Racing quadcopters hit things arm first. Design the bumper for the arm's end, the same at all four corners: 1,600 a year.

Datum: motor axis, x outward, z = 0 at the arm's underside. The aluminium arm is 5 mm thick. Beyond the motor it narrows to 11.6 mm at x = 12.5, then to a nose of 2 mm radius at x = 24.7. It has an M3 thread through it at x = 16.

On top sits the motor's base, 12.4 mm in radius. Its bell, 14.5 mm in radius, spins from z = 9 up. Underneath, the motor's screw heads reach out to x = 8.5 and must stay reachable with the bumper on.

It takes blows of up to 100 N at the nose, scrapes on the ground, and must come off without touching the motor.

The guard has to cushion, scrape and come off again, so it is a TPU sock that slides over the arm's tip from outside. At 1,600 a year one mould tool pays. It parts at the sole, and a slide forms the pocket.

The pocket follows the arm's outline with 0.1 mm of play. About 5.7 mm of rubber stands ahead of the metal nose. The sole is 2 mm thick, since it meets the ground.

The roof ends 1.6 mm above the arm, 2.4 mm under the spinning bell, and is cut back to a radius of 13.4 mm to clear the motor's base. The sole starts at x = 9.5, outside the motor's screw heads.

One M3 screw through the sole into the arm's thread keeps the guard from sliding off.

The part in FreeCAD (millimetres):

```python
"""Tip guard. A sock over the arm's tip, in the arm's coordinates."""

import FreeCAD as App
import Part
from FreeCAD import Vector
from math import atan2, cos, pi, radians, sin, sqrt, tan

ARM_T = 5
M3_HOLE = 3.2
MOTOR_CIRCLE = 16
PAD_LOBE, ARM_TIP = 5.6, 25
DRAFT = 0.6
TIP_SOLE, TIP_ROOF, TIP_HORN, TIP_HALF, TIP_NOSE, TIP_MOUTH = 2, 1.6, 9.5, 12, 31.5, 13.4
TIP_SCREW_AT, TIP_PLAY = 16, 0.1  # each tip guard has a screw of its own, tapped into the arm, and comes off with the motor in place


def outline(points):
    """A face inside straight edges, each corner (x, y, radius) rounded."""
    spots, ends = [Vector(x, y, 0) for x, y, _ in points], []
    for k, (p, (_, _, r)) in enumerate(zip(spots, points)):
        a, b = (spots[k - 1] - p).normalize(), (spots[(k + 1) % len(spots)] - p).normalize()
        half = a.getAngle(b) / 2
        if r:
            ends.append((p + a * (r / tan(half)), p + (a + b).normalize() * (r / sin(half) - r), p + b * (r / tan(half)), r))
        else:
            ends.append((p, p, p, r))
    edges = []
    for (a, m, b, r), (c, _, _, _) in zip(ends, ends[1:] + ends[:1]):
        if r:
            edges.append(Part.Arc(a, m, b).toShape())
        edges.append(Part.LineSegment(b, c).toShape())
    return Part.Face(Part.Wire(edges))


def arm_outline():
    """The arm's outer end, along +x with the motor at the origin."""
    lobe = MOTOR_CIRCLE / 2 * cos(radians(45)) + PAD_LOBE
    half = [(0, lobe - 2, 0), (8, lobe + 1, 4.5), (12.5, 5.5, 4), (ARM_TIP + 4, 0, 2)]
    return outline(half + [(x, -y, r) for x, y, r in half[::-1] if y])


def tip_pocket():
    """The arm's tip, with play."""
    return arm_outline().makeOffset2D(TIP_PLAY)


def plan(inset, z):
    """The guard's outline at height z, drawn in by inset; its flanks run on behind the horns."""
    flank = Part.Circle(Vector(TIP_HORN, -TIP_HALF, 0), Vector(21, -8.4, 0), Vector(TIP_NOSE, 0, 0))
    cx, cy, radius, nose = flank.Center.x, flank.Center.y, flank.Radius, 3
    nose_x = cx + sqrt((radius - nose) ** 2 - cy ** 2)
    turn = atan2(cy, nose_x - cx)  # where the flanks run into the nose

    def arc(x, y, r, start, end):
        return Part.Arc(*[Vector(x + r * cos(a), y + r * sin(a), z) for a in (start, (start + end) / 2, end)]).toShape()

    right = arc(cx, cy, radius - inset, -pi / 2, -turn)
    front = arc(nose_x, 0, nose - inset, -turn, turn)
    left = arc(cx, -cy, radius - inset, turn, pi / 2)
    y = radius - inset - cy
    back = Part.LineSegment(Vector(cx, y, z), Vector(cx, -y, z)).toShape()
    return Part.Wire([right, front, left, back])


top = ARM_T + TIP_ROOF
guard = Part.makeLoft([plan(0, -TIP_SOLE), plan((TIP_SOLE + top) * tan(radians(DRAFT)), top)], True, True)
rim = [e for e in guard.Edges if abs(e.CenterOfMass.z - top) < 0.001 and e.CenterOfMass.x > TIP_HORN]
guard = guard.makeFillet(1.2, rim)

# the back leans in by the draft too
behind = Part.makeBox(TIP_HORN, 40, 20, Vector(0, -20, -7))
guard = guard.cut(behind.rotated(Vector(TIP_HORN, 0, -TIP_SOLE), Vector(0, 1, 0), DRAFT))

guard = guard.cut(tip_pocket().extrude(Vector(0, 0, ARM_T + TIP_PLAY)))
guard = guard.cut(Part.makeCylinder(TIP_MOUTH, 2 * TIP_ROOF, Vector(0, 0, ARM_T)))  # clears the motor's base
guard = guard.cut(Part.makeCylinder(M3_HOLE / 2, TIP_SOLE, Vector(TIP_SCREW_AT, 0, -TIP_SOLE)))

result = guard.removeSplitter()
Part.show(result)
```
